This is one of two identical beams that form a shop press's table, in front of and behind the posts.

Measure from the middle of the press. Each beam lies on two loose 22.2 mm pins that run front to rear, 282.5 mm to the left and right. The posts are 101.6 mm deep, with inner edges at 255 mm. A 90 mm shaft must pass down between the beams, which are held 104 mm apart. Keep that gap open across 450 mm of width for the work. Braces on the outside of the posts limit each end to 307 mm from the middle.

Two loose steel plates on top spread the load over the middle 200 mm. Full load is 196 kN for the pair, and the overload valve opens at 218 kN. A narrow workpiece may put it all at the centre. Damp workshops; 6,000 beams a year.

Bending between the pins decides the section. Each pin end carries 49 kN, and with the load spread over 200 mm the moment is 49 kN x (282.5 - 50) mm = 11.4 kN m.

I use a 101.6 x 47.6 mm channel in S355 with a 9.5 mm web and flanges tapering from 16 to 6.4 mm. Its modulus of about 50.6 cm³ gives 225 MPa. A point load at 218 kN gives about 300 MPa, still below yield. A C4 x 7.25 channel would yield there, so this section is made to order.

The flat backs face the 104 mm gap, clear of posts and shaft. The length of 606 mm covers the pins and stops 4 mm short of the braces.

Two 17.5 mm holes for M16 ties are 241 mm from the middle, between the work and the posts. They are at mid-height, where bending stress is least. The channel is sawn, drilled and powder coated.

The part in build123d (millimetres):

```python
"""Bed channel, drawn lying on its back.

x runs along the beam from the middle of the press, and y is height from the beam's mid-height.
z = 0 is the flat back, 52 mm from the middle of the press; the flanges point to +z, away from the gap.
"""

from build123d import *

POST_X = 303
CHANNEL_H, TOE_R = 101.6, 2.8  # a channel's section is: width, web, flange at its root, flange at its toe, root radius
BED_WEB = 9.5
BED_SECTION = (47.6, BED_WEB, 16, 6.4, 7)  # a heavier section, made to order, which bears the rated load at 225 MPa
M16_HOLE = 17.5
TIE_X = 241
BED_HOLES = [(-TIE_X, 0), (TIE_X, 0)]


def channel(width, web, root, toe, root_r):
    """Back on the x axis, flanges towards +y."""
    half = CHANNEL_H / 2
    with BuildSketch() as section:
        Rectangle(CHANNEL_H, width, align=(Align.CENTER, Align.MIN))
        Polygon((root - half, web), (half - root, web), (half - toe, width), (toe - half, width), align=None, mode=Mode.SUBTRACT)
        fillet(section.vertices().group_by(Axis.Y)[1], root_r)
        fillet(section.vertices().group_by(Axis.Y)[-1].sort_by(Axis.X)[1:3], TOE_R)
    return section.sketch


section = BED_SECTION
holes = BED_HOLES

with BuildPart() as member:
    with BuildSketch(Plane.YZ):
        add(channel(*section))
    extrude(amount=POST_X, both=True)
    with Locations(holes):
        Hole(M16_HOLE / 2)

result = member.part
```
